A cover is needed over a satellite antenna that stands on a quadcopter's mast. Signals come in from above and must pass through it. Number a year: 200.

Datum: centre of the rim plane, y aft, z up.

- The dish below is 50 mm across. Its inner edge is 47.2 mm across at z = 0 and narrows to 46.4 at z = -1.6.
- The receiver board, 42 mm across, has its top at z = 0. On it stands a 25 x 25 mm ceramic antenna, 4 mm high, with 3 mm corners.
- Three 1.7 mm tapping screws come up from below on a 17 mm radius, at 30°, 150° and 270°, and reach z = 5.
- The antenna's lead leaves aft through a 3.2 mm notch in the dish, open at the top. The lead's upper side is at z = -1.8.

Expect sun, dust and dry weather.

Metal would block the signal, so the dome is sintered PA12 with a wall of 1.4 mm at the rim and the crown, which thins to 1.2 mm between them. It is half an ellipse, 50 mm across and 9 mm high, which keeps at least 1.4 mm above the ceramic antenna's corners.

The three screw bosses are the tight spot. At 30° and 150° they stand beside the antenna, so I make them 4 mm across, which leaves 0.2 mm. Their 1.3 mm pilot holes are 5.5 mm deep. The screws cut their own thread over 5 mm, and the holes stay closed at the top.

A lip reaches 0.8 mm into the dish with about 0.2 mm of play and centres the dome. At the back a tab, 2.6 mm wide, fills the dish's notch down to z = -1.8, just on top of the lead. It keeps the lead in place and coarse grit out, but not fine dust: 0.3 mm stays open on each side of the tab, about 0.6 mm in the corners above the round lead, and 0.2 mm beside and under the lead. A bead of neutral-cure silicone over the notch and all round the lead, laid once the dome is screwed on, closes these gaps.

CAD program (build123d, mm):

```python
"""Antenna dome."""

import math
from build123d import *

SMALL_PILOT = 1.3
DISC_D = 50
DOME_H = 9
DISC_WALL = 1.4
DISC_SCREW_R = 17


def turned(points):
    """The half section of a round piece, from (radius, height)."""
    with BuildSketch(Plane.XZ) as sketch:
        with BuildLine():
            Polyline(points, close=True)
        make_face()
    return sketch.sketch


UP = (Align.CENTER, Align.CENTER, Align.MIN)
DOWN = (Align.CENTER, Align.CENTER, Align.MAX)
DISC_SCREWS = [(DISC_SCREW_R * math.cos(math.radians(a)), DISC_SCREW_R * math.sin(math.radians(a))) for a in (30, 150, 270)]
GNSS_LEAD_Z = -3.2
GNSS_LEAD_D = 2.8

r = DISC_D / 2
with BuildPart() as dome:
    with BuildSketch(Plane.XZ):
        Ellipse(r, DOME_H)
        Ellipse(r - DISC_WALL, DOME_H - DISC_WALL, mode=Mode.SUBTRACT)
        Rectangle(r, DOME_H, align=Align.MIN, mode=Mode.INTERSECT)
    revolve(axis=Axis.Z)
    revolve(turned([(r - DISC_WALL - 1.2, -0.8), (r - DISC_WALL - 0.4, -0.8), (r - DISC_WALL - 0.2, 0), (r - 1, 0.8), (r - 1.5, 2), (r - DISC_WALL - 1.2, 2)]), Axis.Z)
    with Locations((0, r - 1.1, 0.5)):  # closes the dish's notch over the lead
        Box(GNSS_LEAD_D - 0.2, 1.4, 0.5 - GNSS_LEAD_Z - GNSS_LEAD_D / 2, align=DOWN)
    with Locations(*DISC_SCREWS):
        Cylinder(2, 5.7, align=UP)
    with Locations(*(Plane((x, y, 0), z_dir=(0, 0, -1)) for x, y in DISC_SCREWS)):
        Hole(SMALL_PILOT / 2, 5.5)

result = dome.part
```
